Two rods pull on a cross pin at the back of a robot's elbow. They must not wander toward each other along it. The part asked for fills the space between them.

- Pin: steel, 11.96 mm in diameter.
- Each rod turns on a polymer bush whose flange, 20 mm across, faces inward. The two flange faces are 40.1 mm apart.
- The rods swing slowly; the flanges will rub on this part, without grease.
- Side load is small, and the rods must never be pinched.
- 150 a year. The arm carries its own weight here, so keep it light.

It rubs on polymer flanges without grease and carries almost nothing, so acetal suits: it slides dry, doesn't score the flanges, and weighs about half as much as aluminium.

The length is 39.9 mm, which leaves 0.2 mm in all between the flanges. The rods keep their place and still turn freely. The bore is 12.1 mm, loose enough to slide over the pin along its whole length.

For the outside I take 18 mm. It bears on most of each 20 mm flange without standing out past it, and it is a stock size of acetal rod, so the outer surface needs no cut. The sleeve is then only drilled and faced on the lathe. Its ends are alike.

CAD program (build123d, mm):

```python
"""Tail sleeve."""

from build123d import *

PIN_D = 12
BUSH_FLANGE_D = 20
BUSH_FLANGE = 1
ROD_Z = 21
CUT = Mode.SUBTRACT


def slab(face, z0, z1, mode=Mode.ADD, place=Pos()):
    """face, extruded from z0 to z1 along the z of place."""
    extrude(place * Pos(0, 0, z0) * face, z1 - z0, dir=Plane(place).z_dir, mode=mode)


def disc(diameter, spot=(0, 0)):
    return Face(Wire.make_circle(diameter / 2, Plane((*spot, 0))))


def sleeve(inside, outside, length):
    with BuildPart() as part:
        slab(disc(outside), 0, length)
        slab(disc(inside + 0.1), 0, length, CUT)
    return part.part


z = ROD_Z

result = sleeve(PIN_D, BUSH_FLANGE_D - 2, 2 * (z - BUSH_FLANGE - 0.05))
```
